Two tall guard doors meet at each corner of a demonstration cell, and one removable piece above them locates both top pivots. Along the corner's diagonal, counted from the cell's centre, the Ø10 pivot pins stand at 836 mm, 24 mm either side. The support below is a plate 44 mm wide, from 765 to 815 mm, with M6 threads at 790 mm, 14 mm either side. Nothing may stick out past the cell's 1,250 mm square.

A visitor's lean brings about 165 N sideways to a pin, some 15 mm below the piece. The doors are 1,165 mm high and must be set plumb after the frame is welded, by a millimetre or so at the top. We make 40 of these a year, and they sit just above people's heads, within reach of a hand.

Plumbing the doors is the real task, so I make the adjustment here, where one move shifts both pivots. The screw holes are Ø8.5 for M6, which lets the cap move 1.25 mm any way before it is tightened; 12 mm washers cover the holes.

It is a flat piece of 6 mm 304, cut by laser. It starts as wide as its support, 44 mm, and spreads to 74 mm, so each pin has 8 mm of metal round it. The pin holes are reamed to Ø10, and the pins are welded in. A pin's side load bends the plate with 165 × 15 = 2.5 N m, only about 6 MPa over the full width, so the thickness serves the pins' grip more than strength. The corners are rounded at 8 mm. That spares hands that reach up, and keeps the outer ones 2 mm inside the cell's square.

CAD program (CadQuery, mm):

```python
"""Post cap."""

import math
import cadquery as cq

STAY_PLATE = (765, 815, 44, 6)  # from, to, width, thickness
CAP_SCREWS, CAP_HOLE = [(790, -14), (790, 14)], 8.5
PANE_AT = 608
PIVOT_AT = 574
PIVOT_D = 10
CAP_T = 6

reach = (PANE_AT + PIVOT_AT) / math.sqrt(2)
half = (PANE_AT - PIVOT_AT) / math.sqrt(2)
CAP_PIVOTS = [(reach, -half), (reach, half)]


def make_post_cap():
    """Its wide holes let the leaves be set plumb."""
    outline = [
        (STAY_PLATE[0], -STAY_PLATE[2] / 2),
        (reach - 13, -half - 13),
        (reach + 13, -half - 13),
        (reach + 13, half + 13),
        (reach - 13, half + 13),
        (STAY_PLATE[0], STAY_PLATE[2] / 2),
    ]
    return (
        cq.Workplane("XY")
        .polyline(outline)
        .close()
        .extrude(CAP_T)
        .edges("|Z")
        .fillet(8)
        .faces(">Z")
        .workplane(origin=(0, 0, 0))
        .pushPoints(CAP_PIVOTS)
        .hole(PIVOT_D)
        .pushPoints(CAP_SCREWS)
        .hole(CAP_HOLE)
    )


result = make_post_cap()
```
